This is the front half of the long skirt that covers a serving robot from chassis to waist. Heights are from the floor, x and y from the middle of the drive axle; -y is the front.

- It stands on a rounded chassis plate, 566 x 534 mm, top at 24. Mounting blocks stand inside at (±262, -88) and (±125, -245).
- It ends at 944, bonded round an oval plate 202 x 166 mm and to the torso's front above. At y = 0 it meets the rear half, which is screwed on and comes off for service.
- A loudspeaker at 816 needs a 62 mm opening, four M3 screws on a 76 mm circle, and a flat seat for an 88 mm grille.
- Three M18 obstacle sensors sit on 20 degree wedges: two at height 192, x = ±145, looking 6.5 degrees outward; one in the middle at 535, looking 7.6 degrees down.
- The robot stays under 650 mm wide. Chairs hit it with 100 N.
- 300 a year; the look may change in two years.

At 300 a year and with a short-lived look, an injection mould of this size won't pay. I form the skirt from ABS over a raised tool, to a mean wall of 3 mm, then trim and paint it. The seam lies at the widest line and the walls lean in by 2 degrees, so the half lifts off.

In plan it is a rounded square, 584 mm wide. The fullness in the four lowest rows of SKIRT is 3.8, so that the hem covers the chassis's corners; at 3.1 they would stand up to 8 mm outside it. It narrows to 208 mm at the waist. I ask the rear half's designer for the same four rows, and the mounting blocks' designer for bonding faces that lie flat on this wall: they look 5 degrees off the x axis at (±262, -88), and 84 at (±125, -245).

The low sensors sit in a channel across the front, 34 mm high at its floor. Its upper and lower sides flare by 12 degrees to release. The floor follows a 325 mm arc, so the wall at each sensor faces 26.5 degrees outward; the 20 degree wedge brings that to 6.5.

A raised round flat, about 92 mm across inside its rounded edge, seats the grille. The speaker's opening is routed. The 18.2 mm sensor holes and 3.4 mm screw holes are drilled in a jig, the sensors' along their own axes.

The part in build123d (millimetres):

```python
"""Skirt front."""

import functools
import math
from bisect import bisect
from itertools import accumulate
from build123d import *

WALL = 3
DRAFT = 2  # each half leans in from its seam
PAST = 1  # trimmed off each half at its seam
GLUE_GAP = 0.08  # each trimmed edge stands back so far; only the one at the waist is bonded
HEM_Z = 24
WAIST_Z = 944
# Height, half width, depth from the seam, fullness (2 is an ellipse); 3.8 at the hem covers the chassis's corners
SKIRT = [(0, 274, 258, 3.8), (HEM_Z, 285, 269, 3.8), (42, 291, 274, 3.8), (70, 292, 275, 3.8), (160, 277, 266, 3), (300, 247, 243, 2.9), (450, 215, 215, 2.85),
         (600, 182, 182, 2.7), (740, 149, 145, 2.6), (820, 126, 117, 2.5), (885, 109, 93, 2.4), (920, 104, 86, 2.4), (930, 104, 86, 2.4), (WAIST_Z, 104, 86, 2.4), (960, 104, 86, 2.4)]
RECESS_Z, RECESS_H, RECESS_R, RECESS_Y, RECESS_SLOPE = 192, 34, 325, 80, 12
SONAR_HOLE = 18.2
SONAR_SPLAY = 26.5
APRON_SONAR_Z = 535
WEDGE_ANGLE = 20
SPEAKER_Z = 816
GRILLE_D = 88
SPEAKER_HOLE = 62
SPEAKER_PCD = 76
CLEAR = {2.5: 2.7, 3: 3.4, 4: 4.5, 5: 5.5, 6: 6.6, 8: 9}
BOTH = (1, -1)


def smooth(rows, between):
    """More rows, on curves that pass through the given ones and never overshoot them."""
    steps = [math.dist(a, b) for a, b in zip(rows, rows[1:])]
    rates = [[(v - u) / h for u, v in zip(a, b)] for a, b, h in zip(rows, rows[1:], steps)]
    slopes = [rates[0], *([2 * p * q / (p + q) if p * q > 0 else 0 for p, q in zip(a, b)] for a, b in zip(rates, rates[1:])), rates[-1]]
    out = []
    for k, h in enumerate(steps):
        count = math.ceil(h / between)
        for t in (i / count for i in range(count)):
            out.append([(1 + 2 * t) * (1 - t) ** 2 * a + t * (1 - t) ** 2 * h * p + t * t * (3 - 2 * t) * b + t * t * (t - 1) * h * q
                        for a, b, p, q in zip(rows[k], rows[k + 1], slopes[k], slopes[k + 1])])
    return out + [list(rows[-1])]


def arch(half, high, n, count, start=0, end=math.pi):
    """Evenly spaced points (across, up) on half a superellipse whose sides lean in by the draft."""
    lean = min(math.tan(math.radians(DRAFT)) * high, half / 4)
    turns = [start + (end - start) * k / 400 for k in range(401)]
    rise = [abs(round(math.sin(t), 12)) ** (2 / n) for t in turns]
    fine = [Vector((half - lean * r) * math.copysign(abs(math.cos(t)) ** (2 / n), math.cos(t)), high * r) for t, r in zip(turns, rise)]
    run = [0, *accumulate((b - a).length for a, b in zip(fine, fine[1:]))]
    spots = [(bisect(run, s := run[-1] * k / count) - 1, s) for k in range(1, count)]
    return [fine[0], *(fine[i] + (fine[i + 1] - fine[i]) * ((s - run[i]) / (run[i + 1] - run[i])) for i, s in spots), fine[-1]]


def skin(planes, arches, inset, apron, creases=()):
    """Half a body, lofted through arches that stand on their planes. inset moves its skin inward; apron draws it on past the seam."""
    net = [[plane.from_local_coords(p) for p in points] for plane, points in zip(planes, arches)]
    rows, columns, sections = len(net) - 1, len(net[0]) - 1, []
    for i, plane in enumerate(planes):
        points = []
        for j, p in enumerate(net[i]):
            along = sum(((net[k + 1][j] - net[k][j]).normalized() for k in (i - 1, i) if 0 <= k < rows), Vector())
            around = sum(((net[i][k + 1] - net[i][k]).normalized() for k in (j - 1, j) if 0 <= k < columns), Vector())
            normal = around.cross(along).normalized() * math.copysign(1, along.dot(plane.z_dir))
            points.append(plane.to_local_coords(p - normal * inset))
        if i in (0, rows):
            level = min((p.Z for p in points), key=lambda z: -abs(z))
            points = [Vector(p.X, p.Y, level) for p in points]
        points[0], points[-1] = (Vector(p.X, 0, p.Z) for p in (points[0], points[-1]))
        cuts = [0, *creases, columns]
        edges = [Edge.make_spline(points[a:b + 1], parameters=list(range(b - a + 1))) for a, b in zip(cuts, cuts[1:])]
        foot = [Vector(p.X + math.copysign(apron / 15, p.X), -apron, p.Z) for p in (points[-1], points[0])] if apron else []
        corners = [points[-1], *foot, points[0]]
        sections.append(plane * Wire(edges + [Edge.make_line(a, b) for a, b in zip(corners, corners[1:])]))
    return Solid.make_loft(sections)


def level_plane(side, z):
    """The plane of a section at height z; side is -1 for a front half and 1 for a back half."""
    return Plane((0, -side * PAST, z), x_dir=(side, 0, 0), z_dir=(0, 0, 1))


def facing(origin, way):
    """An upright plane that looks along way."""
    return Plane(origin, x_dir=Vector(0, 0, 1).cross(Vector(way)), z_dir=way)


def skirt_spot(z, side, flank=False):
    """The plane that touches the skirt at height z, in the middle of its front or back, or of a flank."""
    rows, column, way = smooth(SKIRT, 4), 1 if flank else 2, Vector(side, 0, 0) if flank else Vector(0, side, 0)
    k = bisect([r[0] for r in rows], z)
    low, high = rows[k - 1], rows[k]
    slope = (high[column] - low[column]) / (high[0] - low[0])
    return facing(way * (low[column] + slope * (z - low[0])) + Vector(0, 0, z), way - Vector(0, 0, slope))


def aimed(wall):
    """The plane of a sonar, turned from the wall's toward straight ahead by its wedges; the outer one is thickest toward x."""
    pivot = Axis((0, 0, 0), wall.z_dir.cross(Vector(0, -1, 0)))
    return Plane(wall.origin, x_dir=wall.z_dir.rotate(pivot, WEDGE_ANGLE - 90), z_dir=wall.z_dir.rotate(pivot, WEDGE_ANGLE))


SPEAKER_FACE = skirt_spot(SPEAKER_Z, -1).offset(1.5)
SONAR_SEATS = [*(aimed(facing(Vector(0, RECESS_Y, RECESS_Z) + way * RECESS_R, way)) for way in (Vector(0, -1, 0).rotate(Axis.Z, s * SONAR_SPLAY) for s in BOTH)), aimed(skirt_spot(APRON_SONAR_Z, -1))]


def pad(plane, size, corner, draft, depth, inset, edge=0):
    """A flat on plane, with sides that spread behind it; inset moves all its faces inward."""
    less = inset * (1 / math.cos(math.radians(draft)) - math.tan(math.radians(draft)))
    with BuildPart() as flat:
        with BuildSketch(plane.offset(-inset)):
            if corner:
                RectangleRounded(size[0] - 2 * less, size[1] - 2 * less, corner - less)
            else:
                Circle(size[0] / 2 - less)
        extrude(amount=-depth, taper=-draft)
        if edge:
            fillet(flat.faces().sort_by(Axis(plane.origin, plane.z_dir))[-1].edges(), edge - inset)
    return flat.part


def recess(grow):
    """The channel across the front of the skirt, for the low sensors."""
    reach = 70
    low, high, flare = RECESS_Z - RECESS_H / 2, RECESS_Z + RECESS_H / 2, reach * math.tan(math.radians(RECESS_SLOPE))
    with BuildPart() as channel:
        with BuildSketch(Plane.XZ.offset(-RECESS_Y)) as profile:
            Polygon((RECESS_R, low), (RECESS_R + reach, low - flare), (RECESS_R + reach, high + flare), (RECESS_R, high), align=None)
            fillet(profile.vertices().group_by(Axis.X)[0], 4)
            if grow:
                offset(amount=grow)
        revolve(axis=Axis((0, RECESS_Y, 0), (0, 0, -1)), revolution_arc=180)
    return channel.part


@functools.cache
def skirt_body(side, inset=0, apron=0):
    rows = smooth(SKIRT, 45)
    return skin([level_plane(side, r[0]) for r in rows], [arch(a, b + PAST, n, 20) for _, a, b, n in rows], inset, apron)


def skirt_front_body(inset=0, apron=0):
    with BuildPart() as body:
        add(skirt_body(-1, inset, apron))
        add(recess(inset), mode=Mode.SUBTRACT)
        mouth = next(face.inner_wires()[0] for face in body.faces() if face.inner_wires())
        fillet(mouth.edges(), 2 * WALL - inset)
        add(pad(SPEAKER_FACE, (GRILLE_D + 8,), 0, 30, 30, inset, edge=WALL + 0.5))
    return body.part


def trim(side, half_width, bottom, top):
    """What is kept of a front or back half."""
    gap = GLUE_GAP
    return Solid.make_box(2 * (half_width - gap), 400 - 2 * gap, top - bottom - 2 * gap, Plane((gap - half_width, min(0, 400 * side) + gap, bottom + gap)))


with BuildPart() as skirt:
    add(skirt_front_body())
    add(trim(-1, 400, HEM_Z, WAIST_Z), mode=Mode.INTERSECT)
    add(skirt_front_body(WALL), mode=Mode.SUBTRACT)
    with Locations(facing(SPEAKER_FACE.origin, (0, -1, 0))):
        Cylinder(SPEAKER_HOLE / 2, 60, mode=Mode.SUBTRACT)
    with Locations(SPEAKER_FACE), PolarLocations(SPEAKER_PCD / 2, 4, 45):
        Cylinder(CLEAR[3] / 2, 20, mode=Mode.SUBTRACT)
    with Locations(*SONAR_SEATS):
        Cylinder(SONAR_HOLE / 2, 20, mode=Mode.SUBTRACT)

result = skirt.part
```
